A slim solid state relay needs a part that carries its switching module on a steel rail foot and passes 22 W (1.1 V × 20 A) into 40 °C cabinet air, which rises along its height, while its front face stays near 100 °C. On that face a 19.6 × 62 mm copper plate lies centred in paste under two M4 screws, 47.6 mm apart up the centreline, that enter 6 mm; the foot covers the rear, at most 80 mm back and 77 mm high, folds round side edges 18 mm apart and 1.6 mm thick, and takes two ST3.5 screws entering up to 8.7 mm, 25.7 mm above and 22.7 mm below mid-height. The slot is 22.5 mm wide, wires hang with 50 N 14 mm in front of the face, an earth lug needs a thread-forming M5 screw, and 100,000 are made a year.

Getting 22 W out of a 22.5 mm slot takes surface, so this is an aluminium 6063-T6 extrusion with eight 1.2 mm fins a side on a central spine. Its cooled outline is about 470 mm; over 77 mm of height that gives 362 cm², and at 10 W/m²K the rise is 22 / (0.0362 × 10) = 61 K, still to be tested. That puts the face at 101 °C. Seven fins would give an outline of 417 mm and 320 cm², and the same sum then gives 69 K, or 109 °C, 9 K too hot. The eighth, at the same 7.8 mm pitch, makes the sink 76.6 mm deep, within the 80 mm allowed. The gaps between fins are 6.6 mm wide and at most 9.5 mm deep, so their die tongues stay short.

Behind the front flange the spine thickens to 6.4 mm, which leaves 1.2 mm beside each M4 thread. At the rear, a 2.7 mm channel has grooves set half a pitch apart on its two walls, like a thread, so the foot's screws bite without drilling. A 4.6 mm bore through the full height takes the earth screw. The sink is anodised to radiate better, then its face is skimmed, drilled and tapped in one set-up.

The part in CadQuery (millimetres):

```python
"""Heat sink. Drawn upright, as it is extruded."""

import cadquery as cq

WIDTH = 22.5
SIDES = (1, -1)
SINK_H, SINK_D, FLANGE_T, ROOT_R, TIP_R = 77, 76.6, 3.6, 0.6, 0.5
FINS, FIN_T, FIN_FIRST, FIN_PITCH = 8, 1.2, 11.3, 7.8
SPINE_W, BOSS_W, PORT_BOSS_W = 3.6, 6.4, 7.4
REAR_W, REAR_T = 18, 1.6
PORT_D, PORT_NOTCH = 4.6, (2.5, 5.2)  # earth port for the installer's thread-forming M5 screw
CHANNEL_W, CHANNEL_D, CHANNEL_MOUTH = 2.7, 9.5, (3.5, 1)  # screw channel, ISO 1478 ST3.5
GROOVE_D, GROOVE_PITCH, GROOVES = 0.4, 1.3, 6
MOUNT_Y = 23.8
M4 = 4
TAP_DRILL, TAP_DEPTH, DRILL_DEPTH = 3.3, 8, 10


def band(width, low, high):
    """A full-height block on the section's upright centre line, from low to high."""
    return cq.Workplane("XY").box(width, high - low, SINK_H).translate((0, (low + high) / 2, 0))


fins = [FIN_FIRST + n * FIN_PITCH for n in range(FINS)]
sink = (
    band(WIDTH, 0, FLANGE_T)
    .union(band(SPINE_W, 0, SINK_D))
    .union(band(BOSS_W, 0, fins[0]))
    .union(band(PORT_BOSS_W, fins[4], fins[5]))
    .union(band(BOSS_W, fins[-1], SINK_D))
    .union(band(REAR_W, SINK_D - REAR_T, SINK_D))
    .union(cq.Workplane("XY").pushPoints([(0, y) for y in fins]).box(WIDTH, FIN_T, SINK_H))
)
sink = sink.edges("|Z").filter(lambda e: abs(e.Center().x) < PORT_BOSS_W).fillet(ROOT_R)
sink = (
    sink.edges("|Z")
    .filter(lambda e: abs(e.Center().x) > PORT_BOSS_W and e.Center().y > FLANGE_T / 2)
    .fillet(TIP_R)
)

port = (
    cq.Workplane("XY")
    .cylinder(SINK_H, PORT_D / 2)
    .union(cq.Workplane("XY").box(*PORT_NOTCH, SINK_H))
    .translate((0, (fins[4] + fins[5]) / 2, 0))
)
sink = (
    sink.cut(port)
    .cut(band(CHANNEL_W, SINK_D - CHANNEL_D, SINK_D))
    .cut(band(CHANNEL_MOUTH[0], SINK_D - CHANNEL_MOUTH[1], SINK_D))
)

middle = SINK_D - (CHANNEL_D + CHANNEL_MOUTH[1]) / 2  # the walls' grooves are half a pitch apart, like the thread
grooves = (
    cq.Workplane("XY", origin=(0, 0, -SINK_H / 2))
    .pushPoints([
        (side * CHANNEL_W / 2, middle + side * GROOVE_PITCH / 4 + (n - (GROOVES - 1) / 2) * GROOVE_PITCH)
        for side in SIDES
        for n in range(GROOVES)
    ])
    .polygon(4, 2 * GROOVE_D)
    .extrude(SINK_H)
)
sink = sink.cut(grooves)

result = (
    sink.copyWorkplane(cq.Workplane("XZ"))
    .pushPoints([(0, side * MOUNT_Y) for side in SIDES])
    .cboreHole(TAP_DRILL, M4, TAP_DEPTH, DRILL_DEPTH)
)
```
